- Holds the front ball bearing of an alternator in its housing, against end loads of about 1.2 kN from the shaken rotor.
- Datum: the bearing's axis, and the machined boss face around it.
- Bearing: 62 mm outside; its outer ring stands 0.2 mm proud of the boss face. The inner ring, 36.8 mm across, turns and must stay free.
- A 33 mm shaft collar turns through the middle.
- Four M5 threads in the boss, 38.5 mm from the axis, 90° apart.
- Air outlets in the housing wall begin 46.5 mm from the axis and must stay open.
- The rotor turns 18.2 mm behind the boss face; screw heads must fit in between.
- About 113 °C, with damp air passing.
- Yearly need: 30,000.

A flat ring does this job. Because the bearing stands 0.2 mm proud, the screws pull the ring onto the bearing before it can touch the boss, so no formed step is needed. That leaves one pierced and blanked piece of 2.5 mm DC01 sheet, zinc plated against the damp air.

The 52 mm bore laps the bearing's outside by 5 mm a side and stays 7.6 mm clear of the turning inner ring. The outside is 92 mm, which ends 0.5 mm short of the air outlets and leaves 4.75 mm of metal outside each screw hole. Four 5.5 mm holes clear the M5 screws, which share the end load at 300 N each. With 5 mm screw heads, the stack leaves more than 10 mm to the rotor.

The part in FreeCAD (millimetres):

```python
"""Bearing cap.

z = 0 is the face that presses on the bearing, 0.2 mm behind the boss face; +Z points to the rotor.
"""

import FreeCAD as App
import Part
from FreeCAD import Vector

LIP_D = 52
CAP_CIRCLE, CAP_D, CAP_T = 38.5, 92, 2.5

cap = Part.makeCylinder(CAP_D / 2, CAP_T)
cuts = [Part.makeCylinder(LIP_D / 2, CAP_T + 2, Vector(0, 0, -1))]
for x, y in ((CAP_CIRCLE, 0), (0, CAP_CIRCLE), (-CAP_CIRCLE, 0), (0, -CAP_CIRCLE)):
    cuts.append(Part.makeCylinder(5.5 / 2, CAP_T + 2, Vector(x, y, -1)))
cap = cap.cut(cuts)

result = cap
Part.show(result)
```
